Inside a wine press drum of 1,000 mm inside radius, turning at 1 rpm, fixed vanes lead the pressed skins along to the emptying hatch. Each stands on the shell in a plane at 45° to the drum's axis, and carries a 20 mm round rod that a fabric membrane can lie on.

Measured in that plane from the drum's axis, with u along the vane from its middle, the rod's centreline runs through u = ±350 at 958.6 mm and u = ±150 at 910 mm, with bends of 200 mm radius; its ends are blended into the shell. In the worst case, cake packs against one face at 1.6 bar while the other face is bare. Juice, sulphite and hot caustic wash reach every surface. We need 80 a year.

The vane has to fill the space between rod and shell, and stand up to one-sided pressure. Rod and plate together rise 100 mm from the shell, so each millimetre of length sees 0.16 × 100 = 16 N at a 50 mm lever. In 6 mm plate that gives 800 / 6 = 133 MPa at the foot. In 4 mm it would be 300 MPa, beyond the yield of stainless 304.

A flat plate is enough, so it is laser cut. Its upper edge follows the rod's shell side, offset 10 mm from the centreline. Because the plane crosses the drum at 45°, the foot is part of an ellipse with half-axes of 1,414 and 1,000 mm, trimmed so that both faces of the plate fit inside the shell.

The plate is 80 mm high in the middle and about 8 mm at its ends. It stops 20 mm short of each end of the rod, which runs out on the shell alone.

CAD program (FreeCAD, mm):

```python
"""Vane. Stands at 45 degrees to the axis, so that its foot is an ellipse. Both ends stop about 8 mm high, 20 mm short of the rod's."""

import FreeCAD as App
import Part
from FreeCAD import Vector
from math import acos, atan2, cos, sin, sqrt, tan

DRUM_R = 1000  # inside
VANE_T = 6
VANE_HALF = 350
VANE_H = 100
VANE_RAMP = 200
VANE_ROD_D, VANE_BEND_R = 20, 200
SIDES = (-1, 1)  # left and right

VANE_ROD_END = sqrt((DRUM_R - VANE_ROD_D / 2) ** 2 - VANE_HALF ** 2 / 2)

# The crest follows the rod's centre line, half a rod further out
rod_z = DRUM_R - VANE_H + VANE_ROD_D / 2
ramp = atan2(VANE_ROD_END - rod_z, VANE_RAMP)
bend_x = VANE_HALF - VANE_RAMP - VANE_BEND_R * tan(ramp / 2)
bend_z = rod_z + VANE_BEND_R
bend_r = VANE_BEND_R - VANE_ROD_D / 2
end_x = VANE_HALF - VANE_ROD_D

# Foot ellipse, moved by half the thickness to clear the drum on both faces
foot_r = DRUM_R * sqrt(2)
foot_end = acos((end_x + VANE_T / 2) / foot_r)
foot_middle = acos(VANE_T / 2 / foot_r)

crest_z = bend_z - bend_r
crest = Part.makeLine(Vector(-bend_x, 0, crest_z), Vector(bend_x, 0, crest_z))
halves = []  # each from the crest round to the middle of the foot
for side in SIDES:
    bend = [Vector(side * (bend_x + bend_r * sin(a)), 0, bend_z - bend_r * cos(a)) for a in (0, ramp / 2, ramp)]
    ramp_end = Vector(side * end_x, 0, bend[2].z + (end_x - abs(bend[2].x)) * tan(ramp))
    centre = Vector(-side * VANE_T / 2, 0, 0)
    foot = Part.Ellipse(centre + Vector(side * foot_r, 0, 0), centre + Vector(0, 0, DRUM_R), centre)
    halves.append([
        Part.Arc(*bend).toShape(),
        Part.makeLine(bend[2], ramp_end),
        Part.makeLine(ramp_end, foot.value(foot_end)),
        foot.toShape(foot_end, foot_middle),
    ])

left, right = halves
profile = Part.Face(Part.Wire([crest] + right + left[::-1]))
front, rear = [profile.extrude(Vector(0, y, 0)) for y in (-VANE_T / 2, VANE_T / 2)]

result = front.fuse(rear).removeSplitter()
Part.show(result)
```
